Four upright rods carry the overhanging head of a laser marker and slide in the fixed column below it. Design the rod.

- Datum: the rod's upper end; distances run down, with the head at its lowest. The head rises 90 mm.
- Head: a round seat, 8 mm wide and 1.5 mm deep, with a countersunk M4 hole above it.
- Bushes, 8 mm bore, run dry: 29.5 to 37.5 and 166.5 to 174.5 mm down. The rod must still be in both with the head raised.
- Lift carriage: grips the rod with a 3 mm cross pin, 157.5 mm down.
- A fixed block lies 265.5 mm down.
- Load on all four: 45 N and 2.7 N·m. Raised, 118 mm stands free above the upper bush.
- The lens is 179 mm in front of the rods. Focus holds within ±2.4 mm, which bush play must share.
- Some smoke dust.
- 4,000 a year.

Stiffness and wear decide here. Dry bushes want a hard, smooth partner, so the rod is hardened shaft steel, turned at the ends, drilled, ground and blackened.

At 8 mm nominal, the four rods tilt by 2,700 × (118 + 137 / 3) / (210,000 × 4 × 197) = 0.0027 rad, even if they bend separately. The lens then drops about 0.5 mm. With 6 mm rods it would drop three times as much, which is over half of the 2.4 mm. The ground size is 7.96 mm, which gives 0.04 mm of running play.

The length is 263.5 mm. Lowered, the rod ends 2 mm above the fixed block. Raised, 6.5 mm of full diameter is still in the lower bush, so there is little freedom either way.

The top has an M4 thread, 10 mm deep, for a screw from the head. The 3 mm cross hole travels only between the bushes and never runs into one. Both ends are chamfered by 0.5 mm to enter bushes and seat.

The model, in OpenSCAD:

```openscad
// Guide rod.

$fn = 96;
eps = 0.01;

PITCH = 0.7;  // ISO 261 coarse, M4
COL_TOP = 338;
ROD_D = 8;
ROD_L = 263.5;
ROD_PLAY = 0.04;
ROD_CHAMFER = 0.5;
ROD_TAP = [4, 10];  // diameter, depth
ROD_SEAT = 1.5;
MID_Z = 175;  // bearing block
MID_H = 23;
TOP_Z = 306;  // guide block
LIFT = [0, 90];  // from the focus on the bare plate upward
OVERTRAVEL = 1.5;  // from each limit switch's trip to the block
CARRIAGE_Z = MID_Z + MID_H + OVERTRAVEL - LIFT[0];
CARRIAGE_H = TOP_Z - OVERTRAVEL - LIFT[1] - CARRIAGE_Z;
HEAD_Z = 359.5;
FINGER_GAP = 25;
RECESS_H = COL_TOP + FINGER_GAP - HEAD_Z - LIFT[0];
ROD_TOP = HEAD_Z + RECESS_H + ROD_SEAT;
ROD_PIN_Z = CARRIAGE_Z + CARRIAGE_H / 2;
CROSS_D = 3;  // nominal diameter: that of the drilled hole

// Round bar from z0 up to z1, chamfered at both ends.
module barrel(d, z0, z1, c) {
    r = d / 2;
    rotate_extrude()
        polygon([
            [0, z0], [r - c, z0], [r, z0 + c],
            [r, z1 - c], [r - c, z1], [0, z1]
        ]);
}

// Hole down from z = 0.
module drill(d, depth) {
    translate([0, 0, -depth])
        cylinder(d = d, h = depth + eps);
}

// Blind thread; the tap drill goes two pitches further.
module tap(d, depth) {
    drill(d, depth);
    drill(d - PITCH, depth + 2 * PITCH);
}

module rod() {
    difference() {
        barrel(ROD_D - ROD_PLAY, -ROD_L, 0, ROD_CHAMFER);  // e7
        tap(ROD_TAP[0], ROD_TAP[1]);
        translate([0, 0, ROD_PIN_Z - ROD_TOP])
            rotate([90, 0, 0])
                cylinder(d = CROSS_D, h = ROD_D, center = true);  // it never reaches a bush
    }
}

rod();
```
